Design the propeller for the rotors that turn anticlockwise, seen from above, on a 620 g outdoor quadcopter. It sits on a motor whose flat seat is 9 mm across and stands 1 mm above the bell. From the seat's centre rises a pilot 1.5 mm across and 3 mm high. Two M2 threads, 3 mm deep, lie 2.5 mm either side of it. A guard leaves a clear radius of 67 mm round the axis. Each rotor lifts 1.5 N in hover and 3 N in gusts, and the speed can reach 17,000 rpm. Sweep as much air as the room safely allows, since hover power decides the flight time. Expect drizzle and knocks. We need 60,000 a year.

Hover power falls as the disc grows, so I take a radius of 63.5 mm and leave 3.5 mm to the guard. Two blades and the hub are one PA6-GF30 injection moulding, stiff and cheap at this volume.

The blades follow a 76 mm pitch outside about 30 mm radius; further in, their angle is held at 22°. The chord peaks at 14.5 mm, and the edges are 0.8 mm thick so that they fill. At 17,000 rpm a blade of about 1 g pulls with roughly 110 N. Just outside the hub it has some 10 mm², so the pull makes about 11 MPa. The blade further out stands some 1.2 mm higher than that section, so the pull also bends it down, by about 130 N mm. Lift bends it up: in a gust its 1.5 N acts some 40 mm further out and takes off 60 N mm. The 70 N mm left, on a section modulus of about 2 mm³ at the upper face, add 35 MPa. That makes about 46 MPa, nearly half of the 100 MPa or so at which damp PA6-GF30 breaks. With no lift at that speed it would be up to 76 MPa, less what the blade sheds as it flexes flat.

The hub is 3.5 mm high, with a 1.56 mm pilot hole and two 2.1 mm screw holes set across the blades. Under each blade root is a 2 mm lug at 5.6 mm radius. One takes the gate. Its stub hangs beside the 9 mm seat, so the hub still lies flat; the other lug keeps the balance.

CAD program (build123d, mm):

```python
"""Propeller CCW."""

from functools import cache
from math import pi, radians, tan
from build123d import *

DRAFT = 1
T_MOUNT = 5
T_MOUNT_PILOT = 1.5
PROP_PITCH, PROP_STEEPEST, PROP_HUB_D, PROP_HUB_H, BLADE_EDGE = 76, 22, 10.5, 3.5, 0.8
BLADE = [(4, 6.4, 1.75, 0), (12, 9, 2, 0.8), (22, 13.5, 1.5, 1.6), (33, 14.5, 1.4, 1.7), (44, 13, 1.3, 1.5), (54, 10, 1.2, 1.4), (63.5, 5, 1.1, 1.3)]
GATE_LUG_R, GATE_LUG_D, GATE_LUG_H = 5.6, 2, 2.2  # a lug under each blade's root; one takes the gate, whose stub then hangs beside the bell's seat


def lean(height, draft=DRAFT):
    return abs(height) * tan(radians(draft))


def turned(*profile):
    """A profile of (radius, z) revolved about z."""
    with BuildPart() as solid:
        with BuildSketch(Plane.XZ):
            Polygon(*profile, align=None)
        revolve(axis=Axis.Z)
    return solid.part


def peg(d, start, end, draft=DRAFT):
    """A boss or core pin, d across at z = start, that narrows toward z = end."""
    return turned((0, start), (d / 2, start), (d / 2 - lean(end - start, draft), end), (0, end))


def blade_stations():
    """Each section of a blade: its plane, half chord, slope, thickness and middle height."""
    return [(Plane.YZ.offset(radius), chord / 2, min(PROP_PITCH / (2 * pi * radius), tan(radians(PROP_STEEPEST))), thick, PROP_HUB_H / 2 + rise)
            for radius, chord, thick, rise in BLADE]


@cache
def make_propeller_ccw():
    edge = BLADE_EDGE / 2
    with BuildPart() as blade:
        for plane, half, slope, thick, z in blade_stations():
            lead, trail, crest = z + half * slope, z - half * slope, z + 0.2 * half * slope
            with BuildSketch(plane):
                with BuildLine():
                    Spline((-half, trail - edge), (0.2 * half, crest - edge), (half, lead - edge))
                    Line((half, lead - edge), (half, lead + edge))
                    Spline((half, lead + edge), (0.2 * half, crest + thick - edge), (-half, trail + edge))
                    Line((-half, trail + edge), (-half, trail - edge))
                make_face()
        loft()
    with BuildPart() as propeller:
        add(peg(PROP_HUB_D, 0, PROP_HUB_H))
        with PolarLocations(0, 2, 90):
            add(blade.part)
        with PolarLocations(GATE_LUG_R, 2, 90):
            add(peg(GATE_LUG_D, GATE_LUG_H, 0))
        Hole(T_MOUNT_PILOT / 2 + 0.03)
        with GridLocations(T_MOUNT, 0, 2, 1):
            Hole(1.05)
    return propeller.part


result = make_propeller_ccw()
```
